Backbone of a robotic hand's palm: it joins four finger modules, thumb module, boards and covers to the neck. Datum: hand axis at the arm's face; x to the little finger, y to the back, z to the fingertips; mm. Points are x/z.

- Neck: face z 27 in a 32 bore; M3 screws at x ±9.5, y ±4.
- Finger pivots −34.5/173, −8/182, 18.5/173, 45/159, leaning 0, 3, 6, 11° to +x. Feet at y −5, M2 screws 8.75 thumbward, 25 and 38 below each pivot. Motors reach y −4.1; worm housings y −9. A lug on each foot reaches y −7.3, 5.8 to 8.2 thumbward, 14.9 to 22.1 below the pivot.
- Spread drive: seat y 3, M2 at −1.4/90.2, 8.3/77.4. Its clutch nut, 6.5 wide, stands 1.8 into the seat at 3/80.
- Thumb module, M2, y −7.5: −39.5/62, −39.1/81, −37.3/91.3, −25/50. Its gearmotors' screw heads, 3.8 wide, stand 2 into the plate at −33.7/58.5, −24.6/71.8, −17.9/46, −8.8/59.3.
- Boards, M2: y 1, −6.5/54.3, −22.5/54.3; y 8, 8/71.8, 24/71.8.
- Covers, M2: y −7.5, −43.7/86, −1.8/112.7; y −11.8, 7/158, 40/136, −29.7/152; y 8, −47.5/93.5, 50.5/84.5.

Bending at the neck: 12.5 N m. Yearly: 300.

Everything hangs on one thin layer: the thumb module seats at y −7.5 and the finger motors reach −4.1. The plate fills y −7.5 to −4.5, 3 mm, and clears the motors by 0.4. Where the worm housings come further forward it is cut away, and ribs on its front carry the cover screws past them.

A 3 mm plate alone would be limp, so a rim rises behind it to y 1 and 3.5 mm wide spines to y 0; two of them run from the wrist up beside finger feet. Windows take out metal between them.

Behind the plate the foot is two blocks, 12 mm apart so that the supply leads pass. Under 12.5 N m it tips over its front edge, 11.5 and 3.5 mm from the screw rows: 12,500 × 11.5 / (2 × (11.5² + 3.5²)) = 500 N on a screw, easy for M3 with 5 mm of thread engaged.

It is milled from 6061 plate on both sides, then set on end for the neck's four M3 threads. A casting would need a tool for 300 a year and still have all these seats machined.

The part in FreeCAD (millimetres):

```python
"""Chassis."""

import math
import FreeCAD as App
import Part
from FreeCAD import Vector

FINGERS = {"index": (-34.5, 188, 0), "middle": (-8, 197, 3), "ring": (18.5, 188, 6), "little": (45, 174, 11)}
FINGER_Y, SPREAD_DROP = 9, 15
CHASSIS_Y, CHASSIS_FRONT, CHASSIS_BACK, RIM_Y, BAY_Y = (-7.5, -4.5), -11.8, 8, 1, -9.4
THUMB_AT = (-24.5, -22.5, 117)
CUTTER_R = 1.6
TAIL_Y = 10.2
SPOOL_R = 4
CASE_HALF = 5
CASE_Z = (-7, 8)
CLUTCH_ROOM = (7, 2)
SHAFT_END = 11.05
SPOOL_BUSH_AT, BUSH_PROUD = SHAFT_END + 0.1, 0.1  # a finger gearmotor's output ends in a bush: its place along the output, and how far it stands proud
CASE_SIDE_HOLES = [(-10.2, -4.4), (2.6, 5.3)]
FRAME_HALF = 11
DECK = (-10.5, -8)
FRAME_Y = (-14, 7.7)
DRIVE_STAGGER = (5.5, 3.6)
LEG_X = 6.5
SPOOL_Z, LEG_HOLE_X = DECK[0] - CASE_Z[1], (LEG_X + FRAME_HALF) / 2
LUG_X, LUG_THICK, LUG_REACH = SPOOL_BUSH_AT + BUSH_PROUD - DRIVE_STAGGER[0], 2.4, 3.6  # the lug on each finger foot that holds this bush; the plate is cut away for it
FOOT_HOLES = (-25, -38)
FOOT_END = -41
DRIVE_BOARD_HOLES = [(-LEG_HOLE_X, 8), (-LEG_HOLE_X, -8)]
THUMB_BOARD_AT, BASE_BOARD_AT, POWER_BOARD_AT = (16, 8, 63), (-14.5, 14.2, 63), (-2, 1, 51.5)
POWER_HOLES = [(BASE_BOARD_AT[0] + v, BASE_BOARD_AT[2] + u) for u, v in DRIVE_BOARD_HOLES]
THUMB_SPOOLS = [(THUMB_AT[0] - SPOOL_R, 61.4), (-12.7, 48.9)]
THUMB_LEAN = 3
THUMB_PLATE = 2
THUMB_FRAME_SCREWS = [(-39.5, 62), (-39.1, 81), (-37.3, 91.3), (-25, 50)]
CRANK_AT = (3, 8, 80)
LEVER_THICK = 2
ROD_Y = FINGER_Y + TAIL_Y + LEVER_THICK
RING_BORE = 38
NECK_DECK = (24, 27)
NECK_TOP = 36
FOOT_SCREWS = [(x, y) for x in (-9.5, 9.5) for y in (-4, 4)]
SPINE_Y, SPINE_WIDTH = 0, 3.5
SPINES = [([(-45.75, 93.5), (-45.75, 110)], "index"), ([(-11.25, 39), (-11.25, 42), (-19, 71), (-19, 118)], "middle"), ([(10.5, 39), (8, 72)], None),
          ([(5.3, 93), (5.3, 108)], "ring"), ([(18, 39), (18, 42), (24, 60), (24, 94)], "little")]
SPINE_LAP = [(-4.45, -47), (-4.45, -27.5)]  # its run beside the foot, in that finger's frame
SPINE_ROOTS = [[(-6, 39), (-11.25, 39), (-15.5, 58)], [(6, 39), (10.5, 39), (6.5, 72)]]  # the inner spines widen into the wrist's foot
PALM_SCREWS = [(7, 158, CHASSIS_FRONT), (40, 136, CHASSIS_FRONT), (-1.8, 112.7, CHASSIS_Y[0])]  # x, z, seat
FLUSH_SCREW = (-29.7, 152, CHASSIS_FRONT)
WRIST_SCREW_Z = 32.6
HEEL_SCREWS = [(-43.7, 86, CHASSIS_Y[0]), (0, WRIST_SCREW_Z, -RING_BORE / 2)]
BACK_SCREWS = [(-47.5, 93.5, CHASSIS_BACK), (50.5, 84.5, CHASSIS_BACK), (0, WRIST_SCREW_Z, RING_BORE / 2),
               (FINGERS["middle"][0], FINGERS["middle"][1] - SPREAD_DROP, ROD_Y + 1)]
PITCH = {1.6: 0.35, 2: 0.4, 2.5: 0.45, 3: 0.5, 8: 0.5}
X, Y, Z = Vector(1, 0, 0), Vector(0, 1, 0), Vector(0, 0, 1)
SIDES = (-1, 1)


def outline(corners, y):
    """A face at y through corners (x, z) or (x, z, radius)."""
    points, ends = [Vector(c[0], y, c[1]) for c in corners], []
    for k, (p, c) in enumerate(zip(points, corners)):
        r = c[2] if len(c) > 2 else 0
        if not r:
            ends.append((p,))
            continue
        a, b = (points[k - 1] - p).normalize(), (points[(k + 1) % len(points)] - p).normalize()
        half = a.getAngle(b) / 2
        ends.append((p + a * (r / math.tan(half)), p + (a + b).normalize() * (r / math.sin(half) - r), p + b * (r / math.tan(half))))
    edges = []
    for before, corner in zip([ends[-1], *ends], ends):
        if (before[-1] - corner[0]).Length > 1e-6:
            edges.append(Part.LineSegment(before[-1], corner[0]).toShape())
        if len(corner) > 1:
            edges.append(Part.Arc(*corner).toShape())
    return Part.Face(Part.Wire(edges))


def rect(u0, u1, v0, v1, r=0):
    return [(u0, v0, r), (u1, v0, r), (u1, v1, r), (u0, v1, r)]


def front(corners, y0, y1):
    """Extrudes an outline in (x, z) from y0 to y1."""
    return outline(corners, y0).extrude(Vector(0, y1 - y0, 0))


def boss(d, start, way, length):
    """A round boss."""
    return Part.makeCylinder(d / 2, length, Vector(start), way)


def hole(d, start, way, depth):
    """The cutter of a hole."""
    return Part.makeCylinder(d / 2, depth, Vector(start), way)


def tapped(d, start, way, depth):
    """A blind thread with the tap drill's run-out."""
    return [hole(d, start, way, depth), hole(d - PITCH[d], start, way, depth + 2 * PITCH[d])]


def frame_at(origin, x, z):
    return App.Placement(Vector(*origin), App.Rotation(x, z.cross(x), z))


def point(place, x, y, z=0):
    return place.multVec(Vector(x, y, z))


def module_place(name):
    x, z, angle = FINGERS[name]
    return App.Placement(Vector(x, FINGER_Y, z - SPREAD_DROP), App.Rotation(Y, angle))


THUMB_DRIVES = [(App.Placement(Vector(x, CHASSIS_Y[0] - THUMB_PLATE - CASE_HALF, z), App.Rotation(Y, -THUMB_LEAN)) * frame_at((0, 0, 0), Y, X * -1), -1)
                for x, z in THUMB_SPOOLS]
SPREAD_DRIVE = (frame_at(CRANK_AT, Y * -1, X), -1)
THUMB_BOARD = frame_at(THUMB_BOARD_AT, Z * -1, Y)


def side_holes(drive):
    """Mouths of the two fixing holes on the side of a gearmotor's case away from its output."""
    case, out = drive
    return [point(case, -out * CASE_HALF, y, z) for y, z in CASE_SIDE_HOLES]


def clutch_room(drive):
    """The room for the clutch's nut, between those holes."""
    case, out = drive
    return hole(CLUTCH_ROOM[0], point(case, -out * CASE_HALF, 0, 0), case.Rotation.multVec(Vector(-out, 0, 0)), CLUTCH_ROOM[1])


def in_module(name, corners):
    place, moved = module_place(name), []
    for c in corners:
        p = point(place, c[0], 0, c[1])
        moved.append((p.x, p.z, *c[2:]))
    return moved


def make_chassis():
    y0, y1 = CHASSIS_Y
    down = Y * -1
    foot = NECK_DECK[1]
    left = [(-13, foot), (-13, NECK_TOP + 1, 2.1), (-29, NECK_TOP + 1, 5), (-45, 54, 20), (-50, 68, 20)]
    right = [(53, 70, 12), (24, NECK_TOP + 1, 5), (13, NECK_TOP + 1, 2.1), (13, foot)]
    solids, cuts = [], []
    solids.append(front([*left, (-50, 96), (-47.5, 98, 3.2), (-47.5, 160, 1), (-24, 160, 3.2), (-22, 168, 2), (-4, 168), (-4, 162.5), (20, 162.5), (20, 148),
                         (47, 146), (47, 100, 6), (53, 92, 4), *right], y0, y1))
    # Rim, and the foot that stands in the neck
    solids.append(front([*left, (-50, 96), (-47.5, 96), (-47.5, 68.5, 18), (-43, 55.5, 18), (-28, 39, 4), (-6, 39), (-6, foot)], y1, RIM_Y))
    solids.append(front([(6, foot), (6, 39), (23, 39, 4), (50.5, 71, 10), (50.5, 87), (53, 87), *right], y1, RIM_Y))
    for s in SIDES:
        solids.append(front(rect(min(s * 6, s * 13), max(s * 6, s * 13), foot, 39), y1, CHASSIS_BACK))
    for run, name in SPINES:
        spine = run + (in_module(name, SPINE_LAP) if name else [])
        solids.append(front([*((u + SPINE_WIDTH / 2, v) for u, v in spine), *((u - SPINE_WIDTH / 2, v) for u, v in reversed(spine))], y1, SPINE_Y))
    for root in SPINE_ROOTS:
        solids.append(front(root, y1, SPINE_Y))
    # Ribs that carry the palm shell's screws past the worm housings
    solids.append(front([(-33, 148.5, 3), (-33, 155.1, 3), (10.5, 160.9, 3), (10.5, 154.5, 3)], CHASSIS_FRONT, y0))
    solids.append(front(rect(35.5, 43.5, 129, 139.5, 3), CHASSIS_FRONT, y0))
    for name in FINGERS:
        lug, low = -LUG_X - LUG_THICK - 0.3, SPOOL_Z - LUG_REACH - 0.9
        cuts.append(front(in_module(name, [(lug, 10), (lug, low, CUTTER_R), (-6.45, low), (-6.45, -26.6, CUTTER_R), (12.7, -26.6, CUTTER_R), (12.7, 10)]), BAY_Y, y1))
        cuts.append(front(in_module(name, rect(-FRAME_HALF - 0.05, -LEG_X + 0.05, FOOT_END - 2, 10, CUTTER_R)), FINGER_Y + FRAME_Y[0], y1))
        cuts.append(front(in_module(name, rect(-2.5, 8 if name == "little" else 10.5, -56, -33, 3.2)), y0, y1))
        for z in FOOT_HOLES:
            cuts.append(hole(2.2, point(module_place(name), -LEG_HOLE_X, FRAME_Y[0], z), down, 3))
            cuts.append(hole(4.4, point(module_place(name), -LEG_HOLE_X, y0 - FINGER_Y, z), down, 6))
    for window in (rect(-46.5, -39.5, 68, 79.5, 3.2), rect(-41, -23, 99, 113, 3.2), rect(-16, -6, 94, 121, 3.2), rect(10, 21, 100.5, 112.5, 3.2), rect(28, 45.5, 78, 97.5, 3.2),
                   rect(-2.5, 5, 33, 69, 3.2), rect(13.2, 20.2, 56, 68, 3.2), rect(13.5, 20.5, 77, 93, 3.2), rect(-32, -23, 76, 90, 3.2), rect(-15.5, -6, 63, 85, 3.2),
                   [(28, 54, 3.2), (28, 74, 3.2), (47, 74, 3.2), (45, 68, 3.2), (34, 54, 3.2)]):
        cuts.append(front(window, y0, y1))
    # Pedestal of the spread gearmotor, posts for the boards and the back shell
    x, y, z = CRANK_AT
    solids.append(front(rect(x - 6.8, x + 8.4, z - 5.6, z + 13.2, 2), y1, y - CASE_HALF))
    post = point(THUMB_BOARD, *DRIVE_BOARD_HOLES[0])
    solids.append(front(rect(post.x - 2.5, post.x + 2.5, post.z, z), y1, y - CASE_HALF))
    cuts.append(clutch_room(SPREAD_DRIVE))
    for mouth in side_holes(SPREAD_DRIVE):
        cuts.append(hole(2.2, mouth, down, 3))
        cuts.append(hole(4.2, mouth + down * 2, down, 10))
    board_posts = [point(THUMB_BOARD, *at) for at in DRIVE_BOARD_HOLES]
    posts = [*((*at, POWER_BOARD_AT[1]) for at in POWER_HOLES), *BACK_SCREWS[:2], *((p.x, p.z, CHASSIS_BACK) for p in board_posts)]
    for u, v, top in posts:
        solids.append(boss(5, (u, y1, v), Y, top - y1))
        cuts += tapped(2, (u, top, v), down, 4.8)
    for u, v, seat in [*PALM_SCREWS, FLUSH_SCREW, HEEL_SCREWS[0], *((*at, y0) for at in THUMB_FRAME_SCREWS)]:
        cuts.append(hole(2, (u, seat, v), Y, 8))
    for drive in THUMB_DRIVES:
        for mouth in side_holes(drive):
            cuts.append(hole(4.2, mouth + Y * THUMB_PLATE, Y, 2.2))
    for u, v in FOOT_SCREWS:
        cuts += tapped(3, (u, v, foot), Z, 6)

    part = solids[0]
    for solid in solids[1:]:
        part = part.fuse(solid).removeSplitter()
    for cutter in cuts:
        part = part.cut(cutter)
    return part.removeSplitter()


result = make_chassis()
Part.show(result)
```
